- Seals the joint between a vacuum cleaner's removable dust bin and its fan duct, against about 1,150 Pa of suction.
- Datum: centre of the duct's mouth; sizes in mm.
- Duct: mouth 48 wide and 10 high, in a flat land that reaches 29.3 to each side, 9.8 up and 10.3 down.
- Bin: when seated, its wall stands 2.5 to 3.1 from the land, play included. The opening in it is bevelled to 12.5 high at the face.
- Motion: the bin comes down from above, then moves about 1 toward the duct over its last 7 of travel. This happens at every emptying, by hand, and only light force is available.
- Free room round the land: 31 to each side and 10.3 upward.
- The fan sits on rubber mounts and shakes a little.
- Fine dust, room temperature.
- 100,000 a year.

Little force is available and the fan moves, so the seal must be soft and thick. Open frames of this kind are die-cut from foam sheet; a moulded rubber lip would need its own tool and more exact faces.

The foam is 4 thick. Closed to between 2.5 and 3.1, it is squeezed by 0.9 to 1.5, or 23 to 38%, which leaves some reserve for the fan's movement and for moulding tolerances.

The opening equals the duct's mouth, 48 x 10, so no edge stands in the air. The frame is 5 wide all round, which makes it 58 x 20 outside. Above and below, the bin's bevel takes up to 1.4 of that width. The frame also stands 0.2 above the land's upper edge, so at least 3.4 still bears.

It is glued to the duct's land and not to the bin, so it stays in the machine when the bin is washed.

CAD program (build123d, mm):

```python
"""Fan gasket. Soft foam, which the bin squeezes by 23 to 38%.

Drawn flat: x runs across the duct's mouth and y upward, with the mouth's centre at (0, 58).
The face at z = 0 meets the bin, the one at z = 4 is glued to the duct's land.
"""

from build123d import *

DRAFT = 0.6
OUTLET_Y, OUTLET_Z, GASKET, GASKET_T = 24, (53, 63), 5, 4


def rect(x0, x1, y0, y1, r=0, grow=0):
    with BuildSketch() as outline, Locations(((x0 + x1) / 2, (y0 + y1) / 2)):
        size = abs(x1 - x0) + 2 * grow, abs(y1 - y0) + 2 * grow
        RectangleRounded(*size, r + grow) if r else Rectangle(*size)
    return outline.sketch.face()


def union(*outlines, less=()):
    with BuildSketch() as outline:
        add(list(outlines))
        if less:
            add(list(less), mode=Mode.SUBTRACT)
    return outline.sketch.face()


def level(edges, z):
    """Those that lie at that height."""
    return edges.filter_by(lambda edge: all(abs((edge @ t).Z - z) < 0.01 for t in (0, 0.5, 1)))


def prism(outline, z0, z1, draft=DRAFT, r=0):
    """The outline at z0, carried to z1 and narrowing on the way; r rounds its far edge."""
    solid = Solid.extrude(outline, (0, 0, z1 - z0))
    if draft:
        sides = [f for f in solid.faces() if abs(f.normal_at().Z) < 0.5]
        solid = solid.draft(sides, Plane((0, 0, 0), z_dir=(0, 0, z1 - z0)), draft)
    if r:
        solid = solid.fillet(r, level(solid.edges(), z1 - z0))
    return Pos(Z=z0) * solid


def pad(outlines, z0, z1, draft=DRAFT, mode=Mode.ADD, on=Plane.XY, r=0):
    add([on.location * prism(o, z0, z1, draft, r) for o in (outlines if isinstance(outlines, list) else [outlines])], mode=mode)


def frame_outline(opening, land):
    return union(rect(*opening, 0.6, land), less=[rect(*opening, 0.6)])


outline = frame_outline((-OUTLET_Y, OUTLET_Y, *OUTLET_Z), GASKET)
thickness = GASKET_T

with BuildPart() as cut:
    pad(outline, 0, thickness, 0)

result = cut.part
```
